Outer cloth for the right half of a waist belt that carries a hip exoskeleton. Stiffener, foam and lining are sewn behind it, and a battery dock onto its front. It meets rain, sweat and daily rubbing; 120 a year.

Positions are (forward, up) from the hip axis, in mm.

- The side arm holds the belt by 6 mm studs at (-26, 113), (-39, 70) and (-37, 43). The arm falls 22 degrees forward. At 78 behind the axis, measured along the arm, it turns round the back at a 60 mm radius.
- Screws of the drive's cover must be reached through the belt at (23, 45) and (-42, 29), with a key and a 5.5 mm head.
- The drive's lever hub, 51.5 across, turns on the hip axis beside the wearer and must be covered.
- A supply lead with a flat two-pole plug goes in near (16, 63) and comes out at the dock, about 175 forward along the cloth and 45 above the axis, measured square to the belt's run.
- The waist: flat to 12 ahead of the axis, then radius 55 for 55 degrees and 180 for 35, falling 10 degrees forward. The wing must overlap its partner past the belly's middle.

Woven cloth, 1 mm thick, takes the wear. Round the studs the stiffener takes the load, but it ends about 75 mm forward of the hip axis. From there to the closure the cloth carries the belt's pull, with the thin lining, and the dock with its battery hangs on it, so it must be a weave that hardly stretches. It is cut by laser, which puts every hole in place in one pass, and then shaped on a waist form.

The front band is 96 mm high and ends about 313 mm from the hip axis along the cloth, some 90 mm past the belly's middle, for the overlap. Behind, the cloth follows the arm 80 degrees round the bend. Below the hip axis a rounded flap hangs 66 mm down and covers the lever's hub.

Three 6.3 mm holes fit over the studs. Two openings of 8 x 7 mm let screw heads and key through, so the drive's cover comes off with the belt in place.

The lead needs two slots, each 26 x 9 mm: one beside the arm, one behind the dock. Between them it lies hidden behind the cloth. The slots run along the belt, so they cut little of its height.

The model, in FreeCAD:

```python
"""Belt cover right."""

import math
import FreeCAD as App
import Part
from FreeCAD import Vector

FRAME_PITCH = 22  # the frame falls toward the front
BELT_PITCH = 10
DRIVE_LEAN = 14  # the top of each drive leans back
SEAM = 0.3  # play of the holes over the studs
CLOTH_T = 1
COVER_SCREWS = ((-33.5, 38), (33.5, 38))
ARM_BEND_X = -78
ARM_BEND_R = 60
BELT_SCREWS, BELT_STUD_D = ((-66, 95), (-62, 50), (-50, 26)), 6  # studs round the screws bear in the belt's stiffener
BELT_FLAT, BELT_BENDS = 12, ((55, 55), (180, 35))  # flat ahead of the hip, then outside radius and angle as far as the belly
BELT_Y, BELT_VALLEY = (36, 132), 112
BELT_TAIL, BELT_TAIL_Y = 80, (40, 114)
BELT_LAP = 139
FLAP_X, FLAP_DROP = (-31, 46), 66
ACCESS_D = 7  # the drive cover's screws pass through the wing
CHANNEL_W, CHANNEL_Y = 9, 65  # the belt lead's way through the right wing
DOCK_Y = 88
CONTACT_AT = (-43, -43.2)

Y_AXIS, Z_AXIS = Vector(0, 1, 0), Vector(0, 0, 1)


def turned(angle, x, y, *rest):
    """The point x, y turned about the origin."""
    c, s = math.cos(math.radians(angle)), math.sin(math.radians(angle))
    return (x * c - y * s, x * s + y * c, *rest)


def on_belt(x, y, *rest):
    return turned(-BELT_PITCH, x, y, *rest)


def on_arm(x, y, *rest):
    return turned(-FRAME_PITCH, x, y, *rest)


def outline(corners):
    """A face through corners (x, y, radius)."""
    arcs = []
    for before, (x, y, radius), after in zip([corners[-1], *corners[:-1]], corners, [*corners[1:], corners[0]]):
        corner = Vector(x, y, 0)
        back = (Vector(before[0], before[1], 0) - corner).normalize()
        ahead = (Vector(after[0], after[1], 0) - corner).normalize()
        half = back.getAngle(ahead) / 2
        reach = radius / math.tan(half)
        middle = (back + ahead).normalize() * (radius / math.sin(half) - radius)
        arcs.append((corner + back * reach, corner + middle, corner + ahead * reach))
    edges = []
    for arc, after in zip(arcs, [*arcs[1:], arcs[0]]):
        edges.append(Part.Arc(*arc).toShape())
        edges.append(Part.LineSegment(arc[2], after[0]).toShape())
    return Part.Face(Part.Wire(edges))


def rounded(width, height, corner, x, y):
    """A rounded rectangle, square to the belt."""
    w, h = width / 2, height / 2
    return outline([on_belt(x + i * w, y + j * h, corner) for i, j in ((-1, -1), (1, -1), (1, 1), (-1, 1))])


def curled(zone, start, radius, angle, thick):
    """The zone of a flat blank that begins at x = start, rolled down to an inside radius."""
    neutral, box = radius + thick / 2, zone.BoundBox
    centre = Vector(start, 0, -radius)

    def lay(p, r):
        turn = (p.x - start) / neutral
        return Vector(start + r * math.sin(turn), p.y, r * math.cos(turn) - radius)

    y0, y1 = box.YMin - 2, box.YMax + 2
    section = Part.Face(Part.makePolygon([Vector(start, y0, 0), Vector(start, y1, 0), Vector(start, y1, thick),
                                          Vector(start, y0, thick), Vector(start, y0, 0)]))
    sheet = section.rotated(centre, Y_AXIS, -2).revolve(centre, Y_AXIS, angle + 4)

    # radial walls along the zone's edge part it from the sheet
    walls = []
    for edge in zone.OuterWire.Edges:
        points = edge.discretize(25)
        rails = [[lay(p, r) for p in points] for r in (radius - 1, radius + thick + 1)]
        xs = [p.x for p in points]
        if max(xs) - min(xs) < 1e-4:
            walls.append(Part.Face(Part.makePolygon([rails[0][0], rails[0][-1], rails[1][-1], rails[1][0], rails[0][0]])))
        else:
            curves = []
            for rail in rails:
                curve = Part.BSplineCurve()
                curve.interpolate(Points=rail, Parameters=[float(i) for i in range(25)])
                curves.append(curve.toShape())
            walls.append(Part.makeRuledSurface(*curves))
    fence = Part.Compound(walls)
    fence.sewShape()
    pieces = sheet.generalFuse([fence])[0].Solids
    return min(pieces, key=lambda s: s.BoundBox.YLength)


def bend_length(radius, angle, thick):
    return (radius + thick / 2) * math.radians(angle)


def folded(blank, thick, *runs):
    """A flat blank, rolled. Each run is a heading in the flat and its bends: (flat before it, inside radius, angle)."""
    far = 2000

    def strip(x0, x1):
        return Part.makePlane(x1 - x0, 2 * far, Vector(x0, -far, 0))

    def within(flat, x0, x1):
        return flat.common(strip(x0, x1)).Faces if x1 - x0 > 1e-6 else []

    base, parts = blank, []
    for heading, bends in runs:
        place = App.Placement(Vector(), App.Rotation(Z_AXIS, heading))
        flat, x = blank.rotated(Vector(), Z_AXIS, -heading), bends[0][0]
        base = base.cut(strip(x, far).transformed(place.toMatrix()))
        for (_, radius, angle), after in zip(bends, [*(b[0] for b in bends[1:]), far]):
            length = bend_length(radius, angle, thick)
            for zone in within(flat, x, x + length):
                parts.append(curled(zone, x, radius, angle, thick).transformed(place.toMatrix()))
            roll = App.Placement(Vector(), App.Rotation(Y_AXIS, angle), Vector(x, 0, -radius))
            place = place * roll * App.Placement(Vector(-length, 0, 0), App.Rotation())
            x += length
            for zone in within(flat, x, x + after):
                parts.append(zone.extrude(Vector(0, 0, thick)).transformed(place.toMatrix()))
            x += after
    solids = [face.extrude(Vector(0, 0, thick)) for face in base.Faces] + parts
    return solids[0].fuse(solids[1:]).removeSplitter()


def belt_pattern():
    """The flat of the cover, with its thickness and its bends."""
    thick = CLOTH_T
    (hip, hip_angle), (belly, belly_angle) = BELT_BENDS
    front = [(BELT_FLAT, hip - thick, hip_angle), (0, belly - thick, belly_angle)]
    rear = [(-ARM_BEND_X, ARM_BEND_R - thick, BELT_TAIL)]
    first, second, tail = (bend_length(radius, angle, thick) for _, radius, angle in front + rear)
    first += BELT_FLAT
    second += first
    end, tail = second + BELT_LAP, ARM_BEND_X - tail - 2
    low, high = BELT_Y
    runs = [(-BELT_PITCH, front), (180 - FRAME_PITCH, rear)]
    edge = [on_arm(tail, BELT_TAIL_Y[0], 16), on_arm(-73, BELT_TAIL_Y[0], 6), on_belt(FLAP_X[0], -FLAP_DROP, 34), on_belt(FLAP_X[1] + 8, -FLAP_DROP, 34),
            on_belt(FLAP_X[1] - 8, low - 14, 12), on_belt(first + 22, low, 50), on_belt(end, low, 16), on_belt(end, high, 16), on_belt(second - 25, high, 150),
            on_belt(first - 8, high - 8, 60), on_belt(-6, BELT_VALLEY, 40), on_arm(ARM_BEND_X + 6, BELT_TAIL_Y[1], 120), on_arm(tail, BELT_TAIL_Y[1], 16)]
    openings = [rounded(ACCESS_D + 1, ACCESS_D, 3, *turned(BELT_PITCH + DRIVE_LEAN, *point)) for point in COVER_SCREWS]
    exit_y = DOCK_Y + CONTACT_AT[1]
    for x, y in ((5, CHANNEL_Y), (second + 1, exit_y)):
        openings.append(rounded(26, CHANNEL_W, 4, x, y))
    blank = outline(edge).cut(openings).Faces[0]
    return blank, thick, *runs


BELT_HOLES = [turned(-FRAME_PITCH, *point) for point in BELT_SCREWS]
BELT_HOLE_D = BELT_STUD_D + SEAM

wing = folded(*belt_pattern())
result = wing.cut([Part.makeCylinder(BELT_HOLE_D / 2, CLOTH_T + 2, Vector(x, y, -1)) for x, y in BELT_HOLES])
Part.show(result)
```
